Two vertical ball-screw drives in a clean-room wafer machine each have a servo motor that is shifted to tension its belt; this part lies under the 6 mm drive plate and takes the motor's two M4 screws, which come down through slots and end 5 mm below that plate. Measured from the motor's axis, with x pointing away from the ball screw, the screws are at x 0, y ±23 mm; a pulley with 32 mm flanges starts 0.5 mm below the drive plate, and its belt, 30.5 mm across both runs, leaves towards -x. The part shifts with the motor by 1.5 mm either way, inside a guard with walls at y ±31 mm and x 27 mm, and must hold against 0.8 N m of motor torque (1,280 N × 4 mm lead / 2π); 80 are needed a year.

The threads have to move with the motor, so they can't be in the drive plate. One loose plate with both threads does this, and it can't spin while the screws are tightened from above.

It is laser-cut from 6 mm 304 sheet, tapped and passivated, so there is no paint to clog the threads or flake off. The screws engage 5 mm, about seven turns of M4, and their tips stay inside the plate. The torque puts only 0.8/0.046 = 17 N sideways on each screw.

The plate is a U, because pulley and belt share its level. The 34 mm opening leaves 1 mm round the pulley's flanges and 1.75 mm beside the belt, which leaves by the open side. Each thread has 6 mm from its centre to the opening and to the plate's end. That gives 58 x 29 mm, which clears the guard by 2 mm at the sides and by 2.5 mm at the end with the motor fully back.

The model, in CadQuery:

```python
"""Small nut plate."""

import cadquery as cq

SERVO_CIRCLE = 46
SERVO_SCREW = 4
NUT_PLATE_T = 6
NUT_PLATE_EDGE = 6
PULLEY_FLANGE = 32

gap = PULLEY_FLANGE + 2
x, y = NUT_PLATE_EDGE, SERVO_CIRCLE / 2 + NUT_PLATE_EDGE
right = max(x, gap / 2 + NUT_PLATE_EDGE)

plate = (
    cq.Workplane("XY")
    .center((right - x) / 2, 0)
    .rect(right + x, 2 * y)
    .extrude(-NUT_PLATE_T)
    .edges("|Z")
    .fillet(3)
)

# The slot is open at the -X edge
slot = (
    cq.Workplane("XY")
    .center(-x, 0)
    .slot2D(2 * x + gap, gap)
    .extrude(-NUT_PLATE_T)
)

# Tapped holes for the motor's screws
holes = (
    cq.Workplane("XY")
    .pushPoints([(0, -SERVO_CIRCLE / 2), (0, SERVO_CIRCLE / 2)])
    .circle(SERVO_SCREW / 2)
    .extrude(-NUT_PLATE_T)
)

result = plate.cut(slot).cut(holes)
```
